Please design the shell that covers a racing quadcopter's electronics and carries its camera and video antenna. It will hit gates daily.

Datum: centre of the frame's underside, nose toward -y, z up, in mm. The frame's top is at z 4, with M2 clearance holes at x ±11, y -28.3. Its nose ends at y -31.4, with a recess in the middle 1.9 deep, 10.6 wide at the mouth and 7.2 at the bottom. Two standoffs with M2 threads end at x ±7.6, y 30, z 29. The camera case is 14 square and 8 deep. Its pivot, an M2 thread in each side, lies at y -19.5, z 19.3, and it must stop at 5 and 55 degrees up.

The boards are 23.4 wide, start at y -10.8, the lowest at y -12.8, and reach z 20.5, their screws z 24, and a plug at y -8.4 reaches z 26.1. A receiver of 11 x 12 x 3 on 0.8 tape hangs above them. The antenna cap, 10.4 across and 16 long, leans back 45 degrees at the rear. The lowest board's side tabs reach x ±15.9. We need 3,000 a year.

Daily crashes call for a shell that gives and springs back, so it is TPU. At 3,000 a year an injection mould pays, and a moulding has no layers to split.

The shape is open downward, so that one core forms the inside, and upright walls have 1 degree of draft. Slides form the camera's screw seats and the faces of its stops. Ahead of y 10 and beside its fin, the roof is 1.5 to 2.2 mm thick, with a flat at z 31.7 for the receiver's tape, clear of the plug. Behind the receiver's room, 1 mm of wall is left before the front end of each air scoop, so the scoops are 9.2 long about y 16. At 10 long about y 15.6 they would leave only 0.2 mm, too thin to fill in the mould.

At the pivot the cheeks stand 13.8 apart, so each is drawn 0.1 into the 14 mm case and friction holds the tilt. The screw seats leave 1.6 mm of cheek. A wedge inside each cheek meets the back of the case at 5 and at 55 degrees.

The antenna's holder has a 10.0 bore that stretches over the 10.4 cap. Feet 2.4 thick and rear ears 2 thick take the four frame screws, whose heads sink 0.8.

CAD program (CadQuery, mm):

```python
"""Canopy."""

import math
import cadquery as cq

FRAME_T = 4
NOSE = -31.4
NOTCH, NOTCH_OUT, NOTCH_IN = 1.9, 5.3, 3.6  # recess in the nose, which the canopy's chin continues
CLEAR = 2.2  # hole for M2
NOSE_SCREW = (11, -28.3)
POST = (7.6, 30)
POST_L = 25
NUT_H = 1.6
DRAFT = 1
GROMMET_BELOW = 2.7
GROMMET_ABOVE = 1.6
BOARD_T, BOARD_GAP = 1.2, GROMMET_BELOW + GROMMET_ABOVE
SPACER_Z = FRAME_T + NUT_H
ESC_Z, FC_Z, VTX_Z = (SPACER_Z + GROMMET_BELOW + k * (BOARD_T + BOARD_GAP) for k in range(3))
BOARD_HALF = 11.7
BOARD_FRONT = -10.8
CAMERA_Y = -19.5
CAMERA_Z = 19.3
TILT_RANGE = (5, 55)
CAMERA_W = 14
CAMERA_L = 8
HULL = [  # y; half width; half width of the roof; height of the roof
    (-32, 8.8, 7.8, 26.0),
    (-23, 8.7, 7.4, 29.6),
    (-15, 8.6, 6.6, 31.9),
    (-7, 8.7, 6.1, 33.4),
    (2, 9.3, 6.4, 33.9),
    (11, 9.5, 7.3, 33.4),
    (19, 8.4, 6.9, 32.3),
    (27, 7.8, 6.6, 31.1)]
HULL_EDGE, WALL = 2.8, 1.5
LEAN = math.tan(math.radians(DRAFT))
CHIN_TOP, CHIN_BACK = (-27.8, 13.4), -26
CHIN_RECESS, CHIN_RIBS, CHIN_RIB = 0.7, 4, (1.1, 0.3)  # the recess's depth at the top; width and height of its ribs
CHEEK_FRONT = [CHIN_TOP, (-25.6, 19.5), (-22.4, 25.6), (-18.6, 29.8), (-14.6, 32.4)]
CHEEK_GRIP = 0.1  # by which each soft cheek is drawn into the camera's case
ROOF_FRONT, DECK_FRONT = -14.6, 10.3
ARCH_Z, EAR_Z = 24.5, FRAME_T + POST_L
SIDE_ARCH = [(-20.5, FRAME_T, 0), (-14.5, 12, 8), (-9.5, ARCH_Z, 2), (7, ARCH_Z, 15), (21, EAR_Z, 3)]
FLARE = [(FRAME_T, -25.6, 11.6, -21), (12, -25.6, 12.5, -15), (22, -23.5, 13.5, -10.2), (28.2, -16, 8.9, -10.5)]  # z; y of the front; x and y of the ridge
FOOT_T, FOOT_R = 2.4, 2.7
EAR_T, SINK, SINK_D, DISH_D = 2, 0.8, 3.8, 4
EAR = [(7.7, 19, 0), (11.5, 29.6, 1.2), (9.4, 33.2, 1.2), (5, 34.2, 0)]
ANTENNA_RIM, ANTENNA_LEAN = (29.3, 37.7), 45
ANTENNA_D, ANTENNA_L, ANTENNA_OUT, HOLDER_D = 10.4, 16, 7.5, 13.2
HOLDER_BORE = ANTENNA_D - 0.4  # it stretches over the cap
FIN = [(-2, 33, 34, 2.4), (8, 32.6, 35.6, 3), (16, 32, 38.2, 3.8), (24, 38, 42.8, 4), (29, 43.6, 45.7, 1.8)]  # y; z of its root and of its crest; width at the root
FIN_CREST = 1.2
RIB = [(12, 6.7, 32.8), (18, 6.4, 33.8), (24.5, 5.6, 36)]  # outside each scoop, up to the holder: y; x and z of its crest
SCOOP, SCOOP_SIZE = (3.9, 16), (3.8, 9.2)  # leaves 1 mm of wall behind the receiver's room
STOP_L, STOP_H = 4.8, 3  # wedge inside each cheek that ends the tilt
RECEIVER_SEAT_Z = 31.7


def rounded(sketch, corners):
    """The outline through corners (x, y, radius), drawn on a workplane."""
    neighbours = zip(corners[-1:] + corners[:-1], corners, corners[1:] + corners[:1])
    for i, (before, (x, y, r), after) in enumerate(neighbours):
        at = cq.Vector(x, y)
        a, b = (cq.Vector(*before[:2]) - at).normalized(), (cq.Vector(*after[:2]) - at).normalized()
        half = a.getAngle(b) / 2
        back = r / math.tan(half)
        start = at + a * back
        sketch = sketch.lineTo(start.x, start.y) if i else sketch.moveTo(start.x, start.y)
        if r:
            sketch = sketch.threePointArc(at + (a + b).normalized() * (r / math.sin(half) - r), at + b * back)
    return sketch.close()


def both_sides(half):
    """A right half's corners, and their mirror image."""
    return half + [(-x, *rest) for x, *rest in reversed(half)]


def pairs(x, y):
    return [(x, y), (-x, y)]


def lofted(sections, ruled=True):
    """A body through polygons, each a list of points."""
    return cq.Workplane(obj=cq.Solid.makeLoft([cq.Wire.makePolygon(points, close=True) for points in sections], ruled))


def hull(wall=0):
    """The canopy's outer body, or with a wall the room inside it."""
    sections = []
    for y, half, roof, top in HULL:
        half, roof, top = max(half - wall, CAMERA_W / 2) if y < 15 else half - wall, roof - wall / 2, top - wall
        edge = HULL_EDGE - wall
        side = [(half + (top - edge) * LEAN, 0), (half, top - edge), (roof + (half - roof) * 0.65, top - edge * 0.35), (roof, top)]
        sections.append([(x, y, z) for x, z in both_sides(side)])
    return lofted(sections, ruled=False)


def stacked(*levels):
    """A body through level outlines (z, corners)."""
    return lofted([[(x, y, z) for x, y in corners] for z, corners in levels])


def across(corners):
    """A side view's face, drawn through the canopy's whole width."""
    return rounded(cq.Workplane("YZ", origin=(-20, 0, 0)), corners).extrude(40)


ANTENNA_PLANE = cq.Plane((0, *ANTENNA_RIM), (1, 0, 0), (0, math.sin(math.radians(ANTENNA_LEAN)), math.cos(math.radians(ANTENNA_LEAN))))
ANTENNA_FOOT = cq.Workplane(ANTENNA_PLANE).workplane(offset=ANTENNA_OUT - ANTENNA_L).plane
CHEEK_OUT = CAMERA_W / 2 + WALL
CHEEK_IN = CAMERA_W / 2 - CHEEK_GRIP - (CAMERA_Z - CHIN_TOP[1]) * LEAN  # at the chin's top


def tilt_stop(side):
    """The wedge on whose two faces the back of the camera's case lies at the ends of its range."""
    low, high = (math.radians(tilt) for tilt in TILT_RANGE)
    lean, reach = (low + high) / 2, CAMERA_L / 2 / math.cos((high - low) / 2)
    y, z = CAMERA_Y + reach * math.cos(lean), CAMERA_Z - reach * math.sin(lean)
    end, top, foot = y + STOP_L * math.sin(high), z + STOP_L * math.cos(high), CHIN_TOP[1]
    corners = [(y, z, 0), (y - (z - foot) * math.tan(low), foot, 0), (ROOF_FRONT + 1, foot, 0), (end + 0.4, top - 2, 0), (end + 0.4, top, 0), (end, top, 0)]
    return rounded(cq.Workplane("YZ", origin=(side * (CAMERA_W / 2 + 0.6), 0, 0)), corners).extrude(-side * (STOP_H + 0.6))


def canopy_room():
    """What is open downward: the room under the roof, with a flat for the receiver; the bay under the camera; the room for the boards."""
    roof = hull(WALL).intersect(across([(ROOF_FRONT, 0, 0), (22, 0, 0), (22, EAR_Z, 0), (DECK_FRONT + 0.1, EAR_Z, 0), (DECK_FRONT, RECEIVER_SEAT_Z, 0), (ROOF_FRONT, RECEIVER_SEAT_Z, 0)]))
    more = CHIN_TOP[1] * LEAN
    bay = stacked((0, both_sides([(CHEEK_IN + more, CHIN_BACK - more), (CHEEK_IN + more, ROOF_FRONT)])), (CHIN_TOP[1], both_sides([(CHEEK_IN, CHIN_BACK), (CHEEK_IN, ROOF_FRONT)])))
    boards = stacked(*((z, both_sides([(BOARD_HALF + wider, BOARD_FRONT - 0.6 - (ARCH_Z - z) * LEAN), (BOARD_HALF + wider, 0)])) for z, wider in ((ESC_Z, 0.8), (VTX_Z + 2.4, 0.5), (ARCH_Z, -1.2))))
    return roof.union(bay).union(boards)


def camera_bay():
    return stacked(*((z, both_sides([(CHEEK_IN + (z - CHIN_TOP[1]) * LEAN, y) for y in (2 * NOSE, ROOF_FRONT)])) for z in (CHIN_TOP[1], 40)))


def antenna_bore():
    return cq.Workplane(ANTENNA_FOOT).circle(HOLDER_BORE / 2).extrude(ANTENNA_L)


def holder_window():
    """Under the holder's hood, which the core forms through it; the antenna's lead leaves this way"""
    _, y, z = ANTENNA_FOOT.origin.toTuple()
    half, front = HOLDER_BORE / 2 + 0.3, y - HOLDER_BORE / 2 * math.cos(math.radians(ANTENNA_LEAN)) - 0.3
    hood = across([(front, 0, 0), (ANTENNA_RIM[0], 0, 0), (*ANTENNA_RIM, 0), (y, z, 0), (front, z + y - front, 0)]).union(antenna_bore())
    return (
        rounded(cq.Workplane("XY", origin=(0, 0, EAR_Z - 1)), both_sides([(half, front, 3), (half, ANTENNA_RIM[0], 0)]))
        .extrude(ANTENNA_L + 2, taper=DRAFT)
        .intersect(hood)
    )


def camera_screw_seat(side):
    at = (side * CHEEK_OUT, CAMERA_Y, CAMERA_Z)
    return (
        cq.Workplane("YZ", origin=at)
        .circle(CLEAR / 2)
        .extrude(-side * (WALL + 0.3))
        .union(cq.Workplane(obj=cq.Solid.makeCone(DISH_D / 2, DISH_D / 2 + 3.6, 4.5, cq.Vector(*at), cq.Vector(side, 0, 0))))
    )


def antenna_holder():
    (rim_y, rim_z), r = ANTENNA_RIM, HOLDER_D / 2
    levels = ((EAR_Z, 0.02), (rim_z, 0.15))  # a foot fills the overhang
    (_, low), (_, high) = levels
    r_y = r * math.cos(math.radians(ANTENNA_LEAN))
    return (
        cq.Workplane("XY", origin=(0, rim_y, EAR_Z))
        .ellipse(r - low, r_y - low)
        .workplane(offset=rim_z - EAR_Z)
        .ellipse(r - high, r_y - high)
        .loft()
        .union(stacked(*((z, both_sides([(r - less - 0.05, DECK_FRONT), (r - less - 0.05, rim_y)])) for z, less in levels)))
        .intersect(across([(rim_y - rim_z + EAR_Z, EAR_Z, 0), (rim_y + rim_z - EAR_Z, EAR_Z, 0), (rim_y, rim_z, 0)]))
        .union(cq.Workplane(ANTENNA_PLANE).circle(r).extrude(-2 * HOLDER_D))
        .intersect(cq.Workplane("XY", origin=(0, 0, EAR_Z)).rect(200, 200).extrude(40))
    )


flare = stacked(*((z, [(6, front), (8.5, front), (x, ridge), (x - 0.3, ridge + 1.2), (8, ridge + 3), (6, ridge + 3)]) for z, front, x, ridge in FLARE))  # widens the cheek over the front of the stack
rib = lofted([[(x - 0.9, y, EAR_Z + 2), (x + 1, y, EAR_Z + 2), (x + 0.3, y, z), (x - 0.3, y, z)] for y, x, z in RIB])

side_view = (
    cq.Workplane("YZ")
    .polyline([CHEEK_FRONT[-1], (ROOF_FRONT, 40), (34, 40), (34, FRAME_T), (NOSE, FRAME_T), CHIN_TOP])
    .spline(CHEEK_FRONT[1:], includeCurrent=True)
    .close()
    .extrude(20, both=True)
)
canopy = (
    hull()
    .intersect(side_view)
    .cut(across([*SIDE_ARCH, (40, EAR_Z, 0), (40, 0, 0), (SIDE_ARCH[0][0], 0, 0)]))
    .union(flare)
    .union(flare.mirror("YZ"))
    .union(rib)
    .union(rib.mirror("YZ"))
    .cut(canopy_room())
    .cut(camera_bay())
)

# feet
foot = rounded(
    cq.Workplane("XY", origin=(0, 0, FRAME_T)),
    [(8, NOSE + 1.6, 0), (10.2, NOSE + 0.3, 1), (NOSE_SCREW[0] + FOOT_R, NOSE + 0.3, FOOT_R), (NOSE_SCREW[0] + FOOT_R, -27, 3), (11.4, -21.2, 0), (8, -21.2, 0)],
).extrude(FOOT_T)
canopy = canopy.union(foot).union(foot.mirror("YZ"))

chin = [(FRAME_T, NOSE, NOTCH), (CHIN_TOP[1], CHIN_TOP[0], CHIN_RECESS)]
canopy = canopy.cut(stacked(*((z, both_sides([(NOTCH_OUT + 2, front - 2), (NOTCH_OUT, front - 0.02), (NOTCH_IN, front + deep)])) for z, front, deep in chin)))
chin_rib = stacked(*((z, both_sides([(CHIN_RIB[0] / 4, front + deep - CHIN_RIB[1]), (CHIN_RIB[0] * 0.6, front + deep + 0.1)])) for z, front, deep in chin))
for k in range(CHIN_RIBS):
    canopy = canopy.union(chin_rib.translate(((k - (CHIN_RIBS - 1) / 2) * 2 * NOTCH_IN / CHIN_RIBS, 0, 0)))

canopy = canopy.union(rounded(cq.Workplane("XY", origin=(0, 0, EAR_Z)), both_sides(EAR)).extrude(EAR_T))
for x, y in pairs(*SCOOP):  # air scoops beside the fin
    canopy = canopy.cut(
        cq.Workplane("XY", origin=(x, y, EAR_Z))
        .ellipse(SCOOP_SIZE[0] / 2, SCOOP_SIZE[1] / 2)
        .workplane(offset=6)
        .ellipse(SCOOP_SIZE[0] / 2 + 0.2, SCOOP_SIZE[1] / 2 + 0.2)
        .loft()
    )

fin = lofted([[(x, y, z) for x, z in both_sides([(wide / 2, root), (wide / 2 - 0.15, (root + crest) / 2), (FIN_CREST / 2, crest)])] for y, root, crest, wide in FIN])
canopy = canopy.union(antenna_holder()).union(fin).cut(antenna_bore()).cut(holder_window())
for side in (1, -1):
    canopy = canopy.cut(camera_screw_seat(side))

for x, y, z, thick in [(*hole, FRAME_T, FOOT_T) for hole in pairs(*NOSE_SCREW)] + [(*hole, EAR_Z, EAR_T) for hole in pairs(*POST)]:
    seat = (x, y, z + thick - SINK)
    canopy = canopy.cut(cq.Workplane("XY", origin=seat).circle(CLEAR / 2).extrude(SINK - thick))
    canopy = canopy.cut(cq.Workplane(obj=cq.Solid.makeCone(SINK_D / 2, SINK_D / 2 + 10 * LEAN, 10, cq.Vector(*seat))))

for side in (1, -1):
    canopy = canopy.union(tilt_stop(side))

result = canopy
```
